Two of these lugs hang side by side, 32 mm apart, under a cross plate of a forklift's carriage and hold the rear pin of the cylinder that tilts the forks. From the axis of that pin, which is 24.76 mm in diameter, the cross plate's underside is 100 above and reaches from 26 behind to 99 ahead; the cylinder's barrel, 76 in diameter, starts 28 ahead, and parts of the mast pass 41 behind. At its relief pressure the cylinder pushes the pin backward with 50 kN, shared by both lugs, and a year's trucks take 300 of them.

Each lug is a bracket that 25 kN bends backward, 100 mm below its root. I plasma-cut its outline from 20 mm S355, drill the 25 mm hole, because the pin has only 0.24 mm of play and plasma would leave the hole tapered, and weld the top edge to the cross plate.

The barrel sets the shape. Up to 42 mm above the pin the front edge stays 26 ahead of the axis, which leaves 2 mm to the barrel's end. Above the barrel the lug flares forward to 115 mm at the root, where the stress is only 57 MPa. The weakest section is where the flare starts: it is 49.8 mm wide with a 46 mm lever, and sees 139 MPa at relief pressure. The push stretches the front edge there. In a sharp inside corner the stress would peak well above 150 MPa, and repeated loads could start a crack, so the corner has a radius of 10 mm. That holds the peak to about 1.5 times the 139 MPa, or 210 MPa, and this plate yields at 345 MPa. The curve starts 42 mm above the pin, still clear of the barrel's top at 38 mm.

Behind the pin 9.5 mm of steel remain. They take the push in shear at about 66 MPa. The back edge stays at least 15 mm clear of the mast.

The part in build123d (millimetres):

```python
"""Tilt lug, in the truck's coordinates: y forward, z up, the pin's axis at y = 671 and z = 150, x = 0 in the middle of the plate."""

from build123d import *

X = Vector(1, 0, 0)
Z = Vector(0, 0, 1)
CUT = Mode.SUBTRACT
wall_t = 20
channel_w = 140
mast_back = 630
mast_front = mast_back + channel_w
shaft_heights = (150, 470)
bridge_z = 250
pin_y = 671
pin_d = 25
carriage_back = mast_back + 15


def at(point, way=Z):
    """A place whose z axis points along way."""
    return Plane(point, z_dir=way).location


def boss(d, points, way, length, mode=Mode.ADD):
    with Locations(*(at(p, way) for p in points)):
        Cylinder(d / 2, length, align=(Align.CENTER, Align.CENTER, Align.MIN), mode=mode)


def hole(d, points, way, depth):
    boss(d, points, way, depth, CUT)


low = shaft_heights[0]
with BuildPart() as lug:
    with BuildSketch(Plane.YZ) as outline:
        Polygon((pin_y - 22, low - 30), (pin_y + 26, low - 30), (pin_y + 26, low + 48), (mast_front - 10, bridge_z - 20), (mast_front - 10, bridge_z), (carriage_back, bridge_z), (pin_y - 22, low + 30), align=None)
        fillet(outline.vertices().sort_by_distance((pin_y + 26, low + 48))[0], 10)  # the push stretches this corner
    extrude(amount=wall_t / 2, both=True)
    hole(pin_d, [(-wall_t / 2, pin_y, low)], X, wall_t)

result = lug.part
```
